- Spreads the light of an LED strip round each of a vehicle's four corners, so that people see it from the end and from the side.
- Datum: the centre of the corner's 50 mm outer radius, at the lamp's mid-height. x runs along the end wall towards the corner, y outward through it.
- The shell is 2 mm thick. Its window is 21.2 mm high. It starts at x = -80, goes round the corner and ends on the side wall at y = 0.
- A steel tab 10 mm below mid-height reaches 22 mm in from the wall's inner face. It has M4 threads at (-66, 36) and (-14, 36).
- The LED strip is 2 mm thick and 10 mm high, and lies along the lens's back.
- Left and right corners are mirror images.
- Light knocks; indoor use.
- 800 needed each year.

Mirror-image corners would normally mean two parts. A flat slice with straight holes can be turned over, so one lens serves all four corners.

It is cut by laser from 20 mm opal acrylic, which hides the single LEDs. In the 21.2 mm window that leaves 0.6 mm above and below, and the ends have the same gap. Cast sheet may be off by 0.4 mm plus a tenth of its thickness, here 2.4 mm, and a lens over 20.6 mm doesn't fit between the tab and the window's top. So a sheet over 20.3 mm must be milled down to 20 mm, within 0.3 mm, before it is cut. A thinner one fits as it is, but at 17.6 mm it leaves 3 mm above. The band is 26 mm deep. Its front stands 2 mm proud of the shell, so light also leaves along the wall. Its back ends flush with the tab's edge, and the LED strip is glued there.

Two 4.5 mm holes take M4 screws down through the full thickness into the tab. They keep 7.75 mm of acrylic to the back and more to the front. The screws go in without threadlocker, which can craze acrylic.

The model, in CadQuery:

```python
"""Corner lens."""

import math
import cadquery as cq

CLEAR = {3: 3.4, 4: 4.5, 5: 5.5, 6: 6.6, 8: 9}
WIDTH = 630
CORNER = 50
CORNER_X = WIDTH / 2 - CORNER
LIGHT_X = 185
LENS_T = 20
LENS_PROUD = 2
LENS_DEEP = 26
LENS_GAP = 0.6
LENS_LEG = CORNER_X - LIGHT_X
LENS_SCREWS = [(-66, 36), (-14, 36)]


def corner_band(r0, r1, leg):
    """A strip that runs along an end wall and round the corner, about the corner's centre."""
    m0, m1 = (LENS_GAP + (r - LENS_GAP) * math.sqrt(0.5) for r in (r0, r1))
    return (
        cq.Workplane("XY")
        .moveTo(-leg, r0)
        .lineTo(LENS_GAP, r0)
        .threePointArc((m0, m0), (r0, LENS_GAP))
        .lineTo(r1, LENS_GAP)
        .threePointArc((m1, m1), (LENS_GAP, r1))
        .lineTo(-leg, r1)
        .close()
    )


result = (
    corner_band(CORNER + LENS_PROUD - LENS_DEEP, CORNER + LENS_PROUD, LENS_LEG - LENS_GAP)
    .extrude(LENS_T / 2, both=True)
    .faces(">Z")
    .workplane(origin=(0, 0, 0))
    .pushPoints(LENS_SCREWS)
    .hole(CLEAR[4])
)
```
